Over the pump bay of a driverless forklift lies a removable cover, which must also close the bay toward the tilting mast. From the front axle and the centreline: it rests 786 mm above the floor on a bulkhead, with M6 threads 227.5 mm behind the axle at 0 and ±440 mm, and on two cheeks, with threads 110 mm ahead at ±357.5. The panel around it spans ±500 mm, reaches 150 mm ahead with 30 mm corners, and is open within ±330 mm down to height 450. At full back tilt the mast comes to 155 mm ahead of the axle at deck height, and fingers need 50 mm there. Tilt cylinders of 60 mm run forward at ±329 mm, height 680. An aerial and a socket need 22 mm mountings. We make 120 a year.

Fingers decide the front edge: 155 less 50 leaves 105 mm ahead of the axle, so behind the mast the deck stops there, while both sides run on to 150 mm.

Rather than add a second panel, I fold the sheet down at that line into an apron that reaches to height 450 and screens the bay between the tilt cylinders. The bend also stiffens the edge. The apron is 652 mm wide at the top, 4 mm inside the opening at each side. Below 730 mm it narrows to ±292 mm, because the cylinders' inner sides are at ±299; that leaves 7 mm. The apron alone doesn't close the bay beside them: seen from the mast, a strip 38 mm wide stays open on each side from 450 to 730 mm, and a hand fits in below the cylinder. A wider apron couldn't lift past the cylinders, so I ask the cheeks' designer for a screen of 2 mm sheet on each cheek's inner face at ±345 mm. It stands 2 mm behind the apron, reaches in to ±275 mm, covers heights 450 to 780 and is cut out round the cylinder, 8 mm off it, as the cylinder swings 4 mm there when the mast tilts. It also covers two gaps that let a finger in: 20 mm over each cylinder, from 710 to 730 mm, and 19 mm between the apron's upper sides and the cheeks. From 635 to 730 mm each cheek is cut away for the cylinder, whose outer side is at ±359 mm; there the screen must run on through the cut to the cheek's outer face at ±370 mm, or a finger gets in above and below the cylinder. Until the cheeks have these screens, the bay stays open there.

At the bottom, a straight apron would leave a slot of 41 mm, because the back of the panel around it is at 146 mm, and a hand would reach down through it. So I bend the apron's foot forward at height 450, to 142 mm ahead, which leaves 4 mm. The panel's front, at 150 mm, stays nearer to the mast than the foot. The foot is as wide as the apron there, ±292 mm, and lifts out with it between the cylinders. Each screen needs such a foot too, from ±296 mm out to the cheek.

It is 4 mm S235, laser cut, brushed where hands meet it, bent and powder coated. Five M6 screws in 6.6 mm holes hold it, and with them out it lifts straight up, far enough to unplug the aerial and the socket. Aerial and socket sit in 22.3 mm holes on the right.

CAD program (CadQuery, mm):

```python
"""Front deck. Its apron is folded down into the recess behind the mast, and passes between the tilt cylinders; its foot is bent forward to the panel around it."""

import cadquery as cq

SIDES = (-1, 1)  # right, left
EDGE_BREAK = 0.3  # on cut edges that a hand meets; where it is drawn it is brushed by hand, other plates are milled to it, and small pieces tumbled
CLEAR = {3: 3.4, 4: 4.5, 5: 5.5, 6: 6.6, 8: 9, 10: 11, 12: 13.5, 16: 17.5, 20: 22}
HALF_WIDTH = 500
DECK_Z = 786  # underside of the decks
PANEL_T, PANEL_R = 4, 5  # sheet and inner bend radius
NOSE_X, NOSE_CHAMFER = 150, 30
RECESS_X, RECESS_Y, RECESS_Z, APRON_Y = 105, 330, 450, 292  # behind the mast the body is set back: at full back tilt the gap is 50 at the deck and 30 at its least
WING_X = -245  # rear edge of the wings
NOSE_PATH = [(WING_X, -HALF_WIDTH), (NOSE_X - NOSE_CHAMFER, -HALF_WIDTH), (NOSE_X, NOSE_CHAMFER - HALF_WIDTH)]
BUTTON_HOLE = 22.3
AERIAL_SPOT = (70, -290)
SOCKET_SPOT = (80, -435)
BULKHEAD_X, BULKHEAD_T = -235, 15
CHEEK_Y, CHEEK_T = 370, 25  # outer face
TILT_Z = 680
TILT_WINDOW = (76, 100)


def both(half):
    """An outline from its half on one side of the x axis."""
    return [*half, *[(x, -y) for x, y in reversed(half)]]


def break_edges(sheet, t, size):
    """Chamfers the sheet where its two skins meet its cut faces, but not at round holes."""

    def is_cut(face):
        return any(abs(e.Length() - t) < 0.01 for e in face.Edges()) and face.Area() < t * face.outerWire().Length() / 2

    borders = [e for face in sheet.faces().vals() if not is_cut(face) for e in face.Edges() if not e.IsClosed()]
    return sheet.newObject([e for e in borders if sum(map(e.isSame, borders)) == 1]).chamfer(size)


DECK_SCREWS = [(BULKHEAD_X + BULKHEAD_T / 2, y) for y in (-440, 0, 440)] + [(110, s * (CHEEK_Y - CHEEK_T / 2)) for s in SIDES]

top, root, wide = DECK_Z + PANEL_T, RECESS_X - PANEL_R - PANEL_T, RECESS_Y - PANEL_T
back = RECESS_X - PANEL_T  # rear face of the apron
bend = PANEL_R + PANEL_T  # outer bend radius

recess = (
    cq.Workplane("XY")
    .box(NOSE_X, 2 * RECESS_Y, PANEL_T, centered=(False, True, False))
    .translate((root - PANEL_T, 0, DECK_Z))
)
flat = (
    cq.Workplane("XY", origin=(0, 0, DECK_Z))
    .polyline(both(NOSE_PATH))
    .close()
    .extrude(PANEL_T)
    .edges("|Z and (not <X)")
    .fillet(bend)
    .cut(recess)
    .faces(">Z")
    .workplane(origin=(0, 0, top))
    .pushPoints(DECK_SCREWS)
    .hole(CLEAR[6])
    .pushPoints([AERIAL_SPOT, SOCKET_SPOT])
    .hole(BUTTON_HOLE)
)

# The foot ends a sheet's thickness behind the panel around it
apron = (
    cq.Workplane("XZ")
    .moveTo(root - PANEL_T, top)
    .lineTo(root, top)
    .tangentArcPoint((RECESS_X, top - bend), relative=False)
    .lineTo(RECESS_X, RECESS_Z + bend)
    .tangentArcPoint((RECESS_X + PANEL_R, RECESS_Z + PANEL_T), relative=False)
    .lineTo(NOSE_X - 2 * PANEL_T, RECESS_Z + PANEL_T)
    .lineTo(NOSE_X - 2 * PANEL_T, RECESS_Z)
    .lineTo(RECESS_X + PANEL_R, RECESS_Z)
    .tangentArcPoint((back, RECESS_Z + bend), relative=False)
    .lineTo(back, top - bend)
    .tangentArcPoint((root, DECK_Z), relative=False)
    .lineTo(root - PANEL_T, DECK_Z)
    .close()
    .extrude(wide, both=True)
)
tilt_windows = (
    cq.Workplane("XY", origin=(0, 0, RECESS_Z))
    .pushPoints([((root + NOSE_X) / 2, s * (APRON_Y + RECESS_Y) / 2) for s in SIDES])
    .rect(NOSE_X - root, RECESS_Y - APRON_Y)
    .extrude(TILT_Z + TILT_WINDOW[1] / 2 - RECESS_Z)
)

deck = flat.union(apron.cut(tilt_windows))
result = break_edges(deck, PANEL_T, EDGE_BREAK)
```
